- Houses filter and plasma cell of a hospital robot's air cleaner and carries its fan. Users change the filter from the rear.
- Datum: centre of the fan's rear face, z toward the rear.
- Fan: 120 mm square, screw pitch 105 mm; its 4.2 mm screws reach 13 mm past z 0.
- Plasma cell 121 x 121 x 38 mm, then filter 121 x 121 x 40 mm, both slid in from the rear. A foam strip seals the filter.
- Cell socket: snaps into an 8 mm hole in the roof at z 10.
- Two upright posts, 20 mm square, at x ±90; their front faces are at z 75, with M4 slot nuts at y ±30.
- Rear cover: inner face at z 95. The filter door's 4.2 mm screws come through it at x ±72, y ±48.
- It must not feed a fire.
- 200 a year.

The duct is a box open to the rear, moulded in flame-retardant ABS. At 200 a year the tool must stay simple, so it has two plates and no slides. It parts at the ears, and the walls draft 1 degree. The one cross hole, for the socket, is drilled.

The room starts 121.4 mm square and widens toward the rear, so cell and filter slide in easily and the foam takes up the draft. The side walls are 2.2 to 2.9 mm.

Four bosses in the front corners, 16 mm high, do two jobs. They take the fan's screws, and they stop the cell 13 mm behind the front wall, so air from its whole face can gather to the 114 mm fan hole. Cell and filter then end at z 94, 1 mm inside the cover.

Two 3 mm ears bear on the posts' front faces. Bosses on them reach back to the cover for the door's screws and pass the posts with at least 2 mm to spare.

CAD program (build123d, mm):

```python
"""Air duct. Hangs on the rear posts by two ears; the fan sits on its front wall. Its axis is z, toward the rear."""

import math
from build123d import *

WALL = 3
CLEAR = {3: 3.4, 4: 4.5, 5: 5.5, 6: 6.6}
PILOT = {2.9: 2.3, 3.5: 2.8, 4.2: 3.4}  # for thread-forming screws
MOULD_DRAFT = 1
BACK_Y = 175
POST = 20
POST_X = 90
BACK_IN = BACK_Y - WALL
PANEL_X = POST_X + POST / 2
DUCT = 121.4
DUCT_WALL = 2.8
DUCT_Y = 77
FAN_BOLTS = 105
DUCT_EAR = 30
DOOR_SCREWS = (72, 48)
CELL_Z = 16
X, Y, Z = Vector(1, 0, 0), Vector(0, 1, 0), Vector(0, 0, 1)


def tan(degrees):
    return math.tan(math.radians(degrees))


def both(v):
    return -v, v


def grid(us, vs):
    return [(u, v) for u in us for v in vs]


def square(side):
    return grid(both(side / 2), both(side / 2))


def at_z(z, spots=((0, 0),)):
    return [Vector(x, y, z) for x, y in spots]


def seat(point, normal=Z):
    """The place on a face: its own z along the normal, its own y as near the part's z as it can be."""
    across = Z.cross(Vector(normal))
    return Location(Plane(point, across if across.length > 1e-9 else X, normal))


def seats(points, normal=Z):
    return [seat(p, normal) for p in points]


def outline(points, plane=Plane.XY):
    """A face through corners (u, v), or (u, v, radius) where they are rounded."""
    face = Face(Wire.make_polygon([p[:2] for p in points]))
    for u, v, r in (p for p in points if len(p) == 3):
        face = face.fillet_2d(r, [face.vertices().sort_by_distance((u, v, 0))[0]])
    return plane * face


def block(xs, ys, zs, r=0, mode=Mode.ADD):
    """A prism between two x, two y and two z, its edges along z rounded."""
    corners = [(xs[i], ys[j], *[r] * bool(r)) for i, j in ((0, 0), (1, 0), (1, 1), (0, 1))]
    extrude(outline(corners, Plane.XY.offset(zs[0])), zs[1] - zs[0], dir=Z, mode=mode)


def holes(points, normal, d, depth):
    """Holes from a face with that normal."""
    with Locations(*seats(points, normal)):
        Cylinder(d / 2, depth, align=(Align.CENTER, Align.CENTER, Align.MAX), mode=Mode.SUBTRACT)


def core_pins(points, normal, d, depth):
    """What leaves moulded holes of that mean diameter: pins with 0.6 degrees of draft."""
    return [place * Rot(180, 0, 0) * Solid.make_cone(d / 2 + depth / 2 * tan(0.6), d / 2 - depth / 2 * tan(0.6), depth) for place in seats(points, normal)]


duct_ears = grid(both(POST_X), both(DUCT_EAR))
door_screws = grid(both(DOOR_SCREWS[0]), both(DOOR_SCREWS[1]))
DUCT_L, EAR_Z, LEAD_HOLE, CELL_LEAD = BACK_IN - DUCT_Y, BACK_IN - POST - DUCT_Y, 8, (0, DUCT / 2 + DUCT_WALL + 1, CELL_Z - 6)


def duct_room(wall=0):
    """The room for plasma cell and filter, grown by a wall; it opens toward the rear."""
    with BuildPart() as room:
        with BuildSketch(Plane.XY.offset(3 * (not wall))):
            RectangleRounded(DUCT + 2 * wall, DUCT + 2 * wall, 2 + wall)
        extrude(amount=EAR_Z if wall else DUCT_L - 3, taper=-MOULD_DRAFT)
        fillet(room.faces().sort_by(Axis.Z)[0].edges(), 1.2 + wall / 2)
    return room.part


def duct_pins():
    return core_pins(at_z(DUCT_L, door_screws), Z, PILOT[4.2], DUCT_L - EAR_Z + 3) + core_pins(at_z(CELL_Z, square(FAN_BOLTS)), Z, PILOT[4.2], CELL_Z)


drilled = True

with BuildPart() as duct:
    add(duct_room(DUCT_WALL))
    extrude(duct.faces().sort_by(Axis.Z)[-1], DUCT_L - EAR_Z, taper=MOULD_DRAFT)
    block(both(PANEL_X - 1), both(DOOR_SCREWS[1] + 10), (EAR_Z - 3, EAR_Z), 5)
    with BuildSketch(Plane.XY.offset(EAR_Z)):
        with Locations(*door_screws):
            Circle(5)
    extrude(amount=DUCT_L - EAR_Z, taper=MOULD_DRAFT)
    add(duct_room(), mode=Mode.SUBTRACT)
    with BuildSketch():
        with Locations(*square(FAN_BOLTS)):
            Circle(4.7)
    extrude(amount=CELL_Z, taper=MOULD_DRAFT)
    boss_roots = [e for e in duct.edges().filter_by(GeomType.CIRCLE) if e.is_closed and round(e.arc_center.Z) in (3, EAR_Z)]
    fillet(boss_roots, 0.8)
    holes(at_z(0), -Z, 114, 3)
    add(duct_pins(), mode=Mode.SUBTRACT)
    holes(at_z(EAR_Z, duct_ears), Z, CLEAR[4], 3)
    if drilled:
        holes([CELL_LEAD], Y, LEAD_HOLE, DUCT_WALL + 2)

result = duct.part
```
